A small pedestal on the sprayer's deck will carry an aerial, and people will lean on it. The deck there is only 1.5 mm stainless steel 304, a strip 87 mm deep that rests on two frame tubes 584 mm apart. Design a stiffener to go under it.

The pedestal stands midway between the tubes. It has a foot 60 mm square and two tapped M5 holes at (−12, −12) and (12, 12) from its centre, and is screwed on from below, through deck and stiffener. Its centre is 40 mm from the deck strip's front edge and 47 mm from its rear edge.

Allow for 100 N downward on the pedestal. Count the deck as a beam on the two tubes, with no help from the panels around it. Wet, with spray mix about; 150 a year.

In the middle, 100 N over 584 mm bends the deck with 14.6 N m. The deck strip alone has 87 × 1.5² / 6 = 33 mm³, so it would see about 450 MPa and buckle.

A flat strip, 56 mm deep and 3 mm thick, has 84 mm³. Even if it carried everything itself, it would see about 185 MPa at a screw hole, below the 210 at which 304 yields.

The length follows from where the deck is left alone again. At 400 mm, the ends are 92 mm from the tubes: 50 N × 92 mm gives 141 MPa in the deck. At 300 mm it would be 218, too much.

It is 304, like the deck, for a sound weld, and a plain laser-cut blank with 8 mm corners. Two 5.5 mm holes on the diagonal match the pedestal's screws. The 56 mm depth stays inside the deck's edges.

CAD program (CadQuery, mm):

```python
"""Deck doubler."""

import cadquery as cq

SIDES = (-1, 1)  # left, right
CLEAR = {3: 3.4, 4: 4.5, 5: 5.5, 6: 6.6, 8: 9, 10: 11, 12: 13.5}  # ISO 273 medium
DOUBLER = (400, 56, 3)  # under the pedestal
PEDESTAL_SCREWS = [(s * 12, s * 12) for s in SIDES]

w, depth, t = DOUBLER
result = (
    cq.Workplane("XY")
    .box(w, depth, t, centered=(True, True, False))
    .edges("|Z")
    .fillet(8)
    .faces(">Z")
    .workplane(origin=(0, 0, t))
    .pushPoints(PEDESTAL_SCREWS)
    .hole(CLEAR[5])
)
```
